The steel output shaft of a toy gearbox is too thin to hold a push-on wheel, so its tail end needs an adapter. Datum: the gearbox's end face.

- **Shaft:** 1.5 mm diameter, standing 5.5 mm out.
- **Wheel:** its hub has a springy 3.2 mm bore, 5.2 mm deep, and must stop 3.5 mm from the datum.
- **Clearance:** between 1.9 and 3.5 mm from the datum, pins on the wheel's back circle the shaft at a radius of 4.2 mm and more.

The child pushes the adapter on once, by thumb. After that the wheel comes off and goes on many times, at about 25 N, and the adapter has to stay behind. Torque is 0.2 mN·m. This is a toy for children of eight and over, so the shaft's end may not be exposed. Yearly need: 300,000.

Staying on the steel while a wheel is pulled off at 25 N is the hard part. The bore is closed all round and blind. Its last 1.7 mm is 0.02 mm tight on the shaft, and the rest is clear, so a thumb can seat it. I estimate a hold of 40 N, to be tested.

The outside is 3.3 mm, which leaves a 0.9 mm wall round the wire and spreads the wheel's bore by 0.1 mm. Only the first 1.6 mm is full size. Beyond that it thins to 3.1 mm, to guide the wheel on.

The spigot is 5 mm long and the shaft enters it by 2 mm, so 3 mm of plastic covers the steel's end. A flange 4.6 mm across and 1.4 mm thick makes the wheel's stop and stays inside the circling pins.

It is moulded in ABS, parted at the back of the flange, with a pin for the bore.

The part in build123d (millimetres):

```python
"""Tail spigot."""

import math
from build123d import *

PILOT = 0.1
PRESS_TIGHT, PRESS_LAND, RELIEF = 0.02, 1.7, 0.06  # closed bores grip on a short land at their far end and are clear before it, so that a thumb seats them
LEAD_IN = 0.3
BAR = 3.3
WIRE_D = 1.5  # steel wire of the shaft
SHAFT_L, SPIGOT_L, SPIGOT_LAND, SPIGOT_AT = 45, 5, 1.6, 20.5  # the shoulder stands SPIGOT_AT from the middle of the shaft


def outline(plane, *corners):
    with BuildSketch(plane) as sketch:
        with BuildLine():
            Polyline(*corners, close=True)
        make_face()
    return sketch.sketch


def discs(z, diameter, *centres):
    with BuildSketch(Plane.XY.offset(z)) as sketch:
        with Locations(*centres):
            Circle(diameter / 2)
    return sketch.sketch


def press_bore(x, y, z, pin, depth, held=None, land=PRESS_LAND, tight=PRESS_TIGHT):
    """A closed bore for a pin that goes in as far as held, or to the bottom: lead-in, relief, and the land that grips the pin's end."""
    way, r, clear, start = math.copysign(1, depth), (pin - tight) / 2, (pin + RELIEF) / 2, (held or abs(depth)) - land
    wall = [(0, 0), (clear + 0.2, 0), (clear, LEAD_IN), (clear, start - 0.2), (r, start), (r, abs(depth)), (0, abs(depth))]
    with BuildPart() as bore:
        revolve(outline(Plane.XZ, *[(across, way * along) for across, along in wall]), Axis.Z)
    return Pos(x, y, z) * bore.part


def peg(x, y, z, diameter, length, land=None, end=0.0):
    """A round pin from its root at z; a negative length runs down. Beyond a land it thins to a pilot. Its end is chamfered, or rounded with the radius end."""
    r, way, long = diameter / 2, math.copysign(1, length), abs(length)
    tip = r - PILOT if land else r
    shank = [(0, long), (0, 0), (r, 0), *([(r, land), (tip, land + 0.4)] if land else []), (tip, long - (end or LEAD_IN))]
    flat = (tip - (end or LEAD_IN * 0.8), long)
    with BuildPart() as pin:
        with BuildSketch(Plane.XZ) as section:
            with BuildLine():
                Polyline(*[(across, way * along) for across, along in [flat, *shank]])
                start, stop = [(across, way * along) for across, along in (shank[-1], flat)]
                TangentArc(start, stop, tangent=(0, way)) if end else Line(start, stop)
            make_face()
        revolve(section.sketch, Axis.Z)
    return Pos(x, y, z) * pin.part


def spigot(*flanges):
    """A shaft end: origin on its shoulder, the spigot toward +z, and behind it flanges of (diameter, thickness)."""
    with BuildPart() as end:
        add(peg(0, 0, 0, BAR, SPIGOT_L, SPIGOT_LAND, 0.7))
        z = 0
        for diameter, thickness in flanges:
            extrude(discs(z, diameter, (0, 0)), -thickness)
            fillet(end.edges().filter_by(GeomType.CIRCLE).filter_by_position(Axis.Z, z - 0.01, z + 0.01).sort_by(SortBy.RADIUS)[-1], 0.35)
            z -= thickness
        add(press_bore(0, 0, z, WIRE_D, SHAFT_L / 2 - SPIGOT_AT - z), mode=Mode.SUBTRACT)
    return end.part


result = spigot((4.6, 1.4))
```
